A magazine collects layer pads on a wooden pallet, 2 m up. It has four legs of 60 mm square tube. On each short side, where the legs' centres are 950 mm apart, a beam joins them and carries the deck. That beam is yours.

Two deck members, 60 wide and 100 high, end against its inner face, 350 mm either side of its middle, with their tops at 2,050 mm; the beam's top must be level with them. The full stack weighs about 220 kg. Trucks don't set pallets down gently, so allow three times its share: 1.6 kN from each member. One of the two beams also carries a photo eye on top, with M5 screws 36 mm apart, centred 160 mm from the middle. It lives in a wet hall. Eighty a year.

The members that end against it decide the section. With the same 60 x 100 mm tube, their ends meet its side over all but the rounded corners, which the weld fills, all tops are level, and the shop saws the deck from one stock size.

Strength is no issue. Each 1.6 kN acts 95 mm from a leg, so 152 Nm on a section modulus of 24 cm³ is 6 MPa, and a 3 mm wall is enough.

The length is the gap between the legs, 950 − 60 = 890 mm, with square saw cuts, welded at both ends. Two M5 holes in the top wall take the photo eye. Three millimetres give under four turns of thread, which will do for a sensor of 50 g. Both beams get the holes, so there is only one part to make and no way to mix them up. On the beam without the eye, though, two open holes would look upward: water would run in, find no way out past the welded ends, and rust the tube from inside. So two M5 x 10 screws in thread sealant close them after painting, and the eye's own screws are set in it too. S235, painted after welding.

The part in build123d (millimetres):

```python
"""Short deck beam, about its own centre: y runs along it and z up. Its top, z = 50, lies 2,050 mm above the floor."""

from build123d import *

def grid(us, vs):
    return [(u, v) for u in us for v in vs]


def both(half, about=0):
    return (about - half, about + half)


MAG_X = 600
MAG_Y = 475
MAG_LEG = (60, 60, 4)
MAG_DECK = (60, 100, 3)
MAG_EYE_Y = -160
EYE_SCREWS = both(18)
WAYS = {"+X": (1, 0, 0), "-X": (-1, 0, 0), "+Y": (0, 1, 0), "-Y": (0, -1, 0), "+Z": (0, 0, 1), "-Z": (0, 0, -1)}


def discs(d, points=((0, 0),)):
    with BuildSketch() as sketch:
        with Locations(*points):
            Circle(d / 2)
    return sketch.sketch


def hollow(w, h, wall):
    """A cold-formed rectangular hollow section."""
    with BuildSketch() as sketch:
        RectangleRounded(w, h, 2 * wall)
        RectangleRounded(w - 2 * wall, h - 2 * wall, wall, mode=Mode.SUBTRACT)
    return sketch.sketch


def across(axis, level):
    return {"X": Plane.YZ.offset(level), "Y": Plane.XZ.offset(-level), "Z": Plane.XY.offset(level)}[axis]


def prism(axis, span, sketch, mode=Mode.ADD):
    extrude(across(axis, min(span)) * sketch, amount=abs(span[1] - span[0]), dir=WAYS["+" + axis], mode=mode)


def pocket(axis, span, sketch):
    prism(axis, span, sketch, Mode.SUBTRACT)


def holes(axis, span, d, points=((0, 0),)):
    pocket(axis, span, discs(d, points))


axis = "Y"
size = MAG_DECK
screws = grid((0,), [MAG_EYE_Y + y for y in EYE_SCREWS])  # on the beam without the eye, M5 x 10 screws in thread sealant close these

with BuildPart() as part:
    prism(axis, both((MAG_X if axis == "X" else MAG_Y) - MAG_LEG[0] / 2), hollow(*size))
    if screws:
        holes("Z", (0, size[1] / 2), 5, screws)

result = part.part
```
